A round screen module sits in a plastic nest with a cover bonded over its front edge. Something must fill the space behind it, so that the module always bears on the cover and doesn't rattle or give under a finger.

The module is 38 mm across with a flat back. The nest's bore is 38.3 mm. Its floor is a ledge that runs inward to a 31 mm opening, and the nominal space between ledge and module is 0.55 mm. That space varies with the mouldings. At one place a way 9 mm wide cuts through the ledge, from the opening out to 22 mm from the nest's middle: the module's flat cable goes down at its outer end and runs inward under the part. The opening must stay free. The part has to stay on the ledge while the module is laid in. Indoor use, 20,000 a year.

The space varies, so the part has to be springy: a ring of adhesive foam, 0.8 mm thick. At the nominal 0.55 mm it is squeezed by 0.25 / 0.8 = 31 %, and it goes on touching until the space has grown to 0.8 mm.

The bore is 31 mm, level with the ledge's edge. The outside is 37.5 mm, which leaves 0.4 mm all round to lay it into the nest. The ring is then 3.25 mm wide, with a face of about 350 mm². It bridges the cable's way, so about 320 mm² of that bears on the ledge. The cable goes down outside the ring, where 22 - 18.75 = 3.25 mm stays free for it.

It is flat with plain edges, so a steel-rule die cuts it from sheet that already carries its adhesive.

The model, in build123d:

```python
"""Screen pad."""

import math
from build123d import *

DISPLAY_D = 38
PAD_T = 0.8
PAD_BORE = 31
UP = (Align.CENTER, Align.CENTER, Align.MIN)


def tan(degrees):
    return math.tan(math.radians(degrees))


def post(places, start, end, d, draft=0.0, mode=Mode.ADD, on=Plane.XY):
    """Round posts or holes from level start to level end; d is the size at the end, and the start is wider by the draft."""
    wide = d + 2 * abs(end - start) * tan(draft)
    low, high = (wide, d) if end > start else (d, wide)
    with Locations(*[on.location * Pos(x, y, min(start, end)) for x, y in places]):
        if draft:
            Cone(low / 2, high / 2, abs(end - start), align=UP, mode=mode)
        else:
            Cylinder(d / 2, abs(end - start), align=UP, mode=mode)


def hole(places, mouth, bottom, d, draft=0.0, on=Plane.XY):
    post(places, mouth, bottom, d, draft, Mode.SUBTRACT, on)


with BuildPart() as pad:
    post([(0, 0)], 0, PAD_T, DISPLAY_D - 0.5)
    hole([(0, 0)], 0, PAD_T, PAD_BORE)

result = pad.part
```
